Please design the end piece that clamps a toothed pulley onto a motor shaft and keeps the belt from walking off the front. It belongs to the belt drive of a milling spindle, running at up to 4,000 rpm inside a closed case.

Take the pulley's front face as datum. The pulley is 62.5 mm across and bored 28 mm. The shaft ends 3.88 mm inside that bore and has an M10 thread in its end; the screw's head is 16 mm across and 10 mm high. The pulley must be pressed back against a spacer behind it, with no slack.

The belt's edge runs 2.5 mm behind the datum, and its back is 65.9 mm across on the pulley. The belt is hung before your part goes on, through an opening 86 mm wide. The case's cover lies 29 mm ahead of the datum. Yearly need: 300, one for each spindle unit.

One turned disc does both jobs: it passes the screw's force to the pulley and forms the belt's front flange. Because it comes off, the belt can be hung over the open pulley first.

- **Flange:** 70 mm across and 3 mm thick. It stands 2 mm above the belt's back and passes the 86 mm opening. Toward the rim its rear face slopes away by 0.8 mm, so a wandering belt edge meets a slope.
- **Spigot:** 27.8 mm across, it centres the disc in the 28 mm bore. It is 3 mm long, which leaves 0.88 mm to the shaft's end. If it touched the shaft, the screw would tighten against that and leave the pulley loose. It also doubles the thickness under the screw's head to 6 mm.
- **Hole:** 11 mm, for the M10 screw.

With the screw head, the stack stands 13 mm ahead of the pulley, well short of the cover. The material is C45, blackened after turning.

The part in OpenSCAD (millimetres):

```openscad
// Pulley washer.

$fn = 96;

TEETH = 40;
BELT_PITCH = 5;
PULLEY_D = TEETH * BELT_PITCH / PI - 1.14;
MOTOR_SHAFT = 28;
FLANGE_D = 70;
FLANGE_T = 3;

BORE_D = 11;
BOSS_D = MOTOR_SHAFT - 0.2;
BOSS_H = 3;
FLANGE_CHAMFER = 0.4;
BOSS_CHAMFER = 0.5;

module pulley_washer() {
    rotate_extrude()
        polygon([
            [BORE_D / 2, -FLANGE_T],
            [FLANGE_D / 2 - FLANGE_CHAMFER, -FLANGE_T],
            [FLANGE_D / 2, -FLANGE_T + FLANGE_CHAMFER],
            [FLANGE_D / 2, -0.8],
            [(PULLEY_D - 2) / 2, 0],
            [BOSS_D / 2, 0],
            [BOSS_D / 2, BOSS_H - BOSS_CHAMFER],
            [BOSS_D / 2 - BOSS_CHAMFER, BOSS_H],
            [BORE_D / 2, BOSS_H]
        ]);
}

pulley_washer();
```
